- Covers the rear arm of a 24 kV connector and earths the metal hexagon in its plug. Pulled off by hand, once the circuit is switched off, to reach the test point that proves it dead.
- Datum: end face of the arm, z = 0, z outward.
- Arm: conductive rubber, Ø71.6 with the plug fitted, from z = 0 back to a shoulder at z = -14.5. Its chamfered nose is Ø69.8.
- Hexagon: 22 across flats, 25.4 over corners, from z = -5.5 to 2, on an Ø18 neck. It stands in a well Ø35, 8 deep.
- Room behind the arm: 25 mm.
- Must keep water out and its outside at earth potential.
- Fitted once per connector, 30,000 a year.

To join the hexagon to the arm electrically and still stretch over both, the cap is moulded in conductive EPDM.

The skirt has a 69 mm bore and a 2.5 mm wall, and reaches back to the shoulder. On the Ø71.6 arm it is stretched by 2.6 mm, which seals and makes contact. Its mouth opens to 70.8 mm, so the arm's Ø69.8 nose enters freely.

In the middle a collar of Ø30, 7.5 mm long, goes into the well. Its Ø25 socket presses on the hexagon's corners, and a bead of Ø22 snaps behind them. The bead's 45° flank lets it go again when pulled.

The crown follows the hexagon and stands only 4.5 mm beyond the arm. The pull tab points sideways, so it adds no depth. It is 20 mm wide, reaches 60 mm from the axis and has a 10 mm hole. The mould parts at the tab.

The part in CadQuery (millimetres):

```python
"""End cap."""

import cadquery as cq

CUFF = 17
CAP_D = 74
CAP_T = 2.5
CAP_LEAD, CAP_LEAD_L = 0.9, 1.5  # lead-in at the skirt's mouth
HEX_HEAD = 7.5
HEX_PROUD = 2
SNAP_D, SNAP_BORE, BEAD_D, SNAP_L = 30, 25, 22, 7.5
PULL_W, PULL_Y, PULL_Z, PULL_HOLE = 20, 50, 0.5, 10


def outline(points):
    """A sketch through (u, v) points; a third number rounds that corner."""
    sketch = cq.Sketch().polygon([p[:2] for p in points + points[:1]])
    for u, v, radius in (p for p in points if len(p) == 3):
        sketch = sketch.reset().vertices(cq.selectors.NearestToPointSelector((u, v, 0))).fillet(radius)
    return sketch.reset()


skirt, bore, rim = CAP_D / 2, CAP_D / 2 - CAP_T, CAP_T - CUFF
crown, bead = HEX_PROUD + CAP_T, HEX_PROUD - HEX_HEAD
ramp = (SNAP_BORE - BEAD_D) / 2  # the bead goes on and lets go at 45 degrees
profile = outline([(0, crown), (SNAP_BORE / 2, crown, 100), (skirt, CAP_T, 1.5), (skirt, rim), (bore + CAP_LEAD, rim),
                   (bore, rim + CAP_LEAD_L), (bore, 0), (SNAP_D / 2, 0, 0.5), (SNAP_D / 2, -SNAP_L, 0.5),
                   (SNAP_BORE / 2, -SNAP_L), (BEAD_D / 2, bead - 0.5), (BEAD_D / 2, bead), (SNAP_BORE / 2, bead + ramp),
                   (SNAP_BORE / 2, HEX_PROUD, 0.5), (0, HEX_PROUD)])
cap = cq.Workplane("XZ").placeSketch(profile).revolve(360, (0, 0, 0), (0, 1, 0))

# the pull tab starts inside the skirt wall
pull = (
    cq.Workplane("XY", origin=(0, 0, PULL_Z))
    .moveTo(-PULL_W / 2, skirt - 2)
    .lineTo(-PULL_W / 2, PULL_Y)
    .threePointArc((0, PULL_Y + PULL_W / 2), (PULL_W / 2, PULL_Y))
    .lineTo(PULL_W / 2, skirt - 2)
    .close()
    .moveTo(0, PULL_Y)
    .circle(PULL_HOLE / 2)
    .extrude(-CAP_T)
)

result = cap.union(pull)
```
